Four guide wheels for a router's vertical slide stand in a row in front of the carriage plate, and this piece carries them. From the row's middle, the axles lie at 17 and 51 mm up and down. They are M5 × 35 screws put in from the front, through 18 mm of wheel and spacer, and each needs a lock nut that a spanner can reach from the side. The spacers stand 25 mm in front of the plate, which has M5 threads at 0 and 34 mm up and down. A nut block stands 23 mm to one side of the row. An end wheel takes up to 115 N. The slide's foot plate stops against the piece's lower end, 64 mm below the middle, with up to 575 N; the plate's ear reaches under it from the nut block's side, to 2 mm short of the row. Sixty are needed yearly, for a dusty shop.

A solid bar 25 mm thick would bury the nuts: the screws have 35 − 18 = 17 mm left. So the block is a web on three legs, milled from aluminium bar in two set-ups and anodised.

- **Web:** 9 mm thick, with four 5.1 mm axle holes. Each screw comes out 8 mm behind it, enough for a flanged lock nut.
- **Legs:** 12 mm long, at 0 and ±34 mm, midway between axles. The gaps between them are 22 mm long and 16 mm deep, open at both sides for the spanner; the outer nuts lie free beyond the end legs. A 5.5 mm hole through each leg takes the screw into the plate.
- **Width:** 19 mm, so 9.5 mm to each side of the row, well clear of the nut block.
- **Length:** 128 mm puts the lower end at 64 mm, where the web's end face is the stop. The foot plate's ear covers 9.5 − 2 = 7.5 mm of its width and all 9 mm of its thickness. On these 67 mm², 575 N gives about 8.5 MPa.

The model, in FreeCAD:

```python
"""Wheel block. The origin is the row's middle, on the face where the spacers stand; y points up, and the carriage plate lies at z = -25."""

import FreeCAD as App
import Part
from FreeCAD import Vector

HOLE = {"M3": 3, "M4": 4, "M5": 5, "clear 3": 3.4, "clear 4": 4.5, "clear 5": 5.5, "axle": 5.1, "eccentric": 8, "sunk 4": 4.5, "sunk 5": 5.5, "driver": 14}
BLOCK_W = 19
BLOCK_T = 25
BLOCK_L = 128
BLOCK_PITCH, BLOCK_WEB, BLOCK_LEG = 34, 9, 12        # a web on three legs; between them a spanner reaches the axles' nuts from the side
BLOCK_AXLES = [BLOCK_PITCH * (k - 1.5) for k in range(4)]
BLOCK_SCREWS = [BLOCK_PITCH * (k - 1) for k in range(3)]
kind = "axle"
shift = 0

web = Part.makeBox(BLOCK_W, BLOCK_L, BLOCK_WEB, Vector(-BLOCK_W / 2, -BLOCK_L / 2, -BLOCK_WEB))
legs = [Part.makeBox(BLOCK_W, BLOCK_LEG, BLOCK_T, Vector(-BLOCK_W / 2, y - BLOCK_LEG / 2, -BLOCK_T)) for y in BLOCK_SCREWS]
block = web.multiFuse(legs).removeSplitter()

holes = [Part.makeCylinder(HOLE["clear 5"] / 2, BLOCK_T + 2, Vector(0, y, -BLOCK_T - 1)) for y in BLOCK_SCREWS]
holes += [Part.makeCylinder(HOLE[kind] / 2, BLOCK_T + 2, Vector(0, y + shift, -BLOCK_T - 1)) for y in BLOCK_AXLES]
block = block.cut(holes)

result = block
Part.show(result)
```
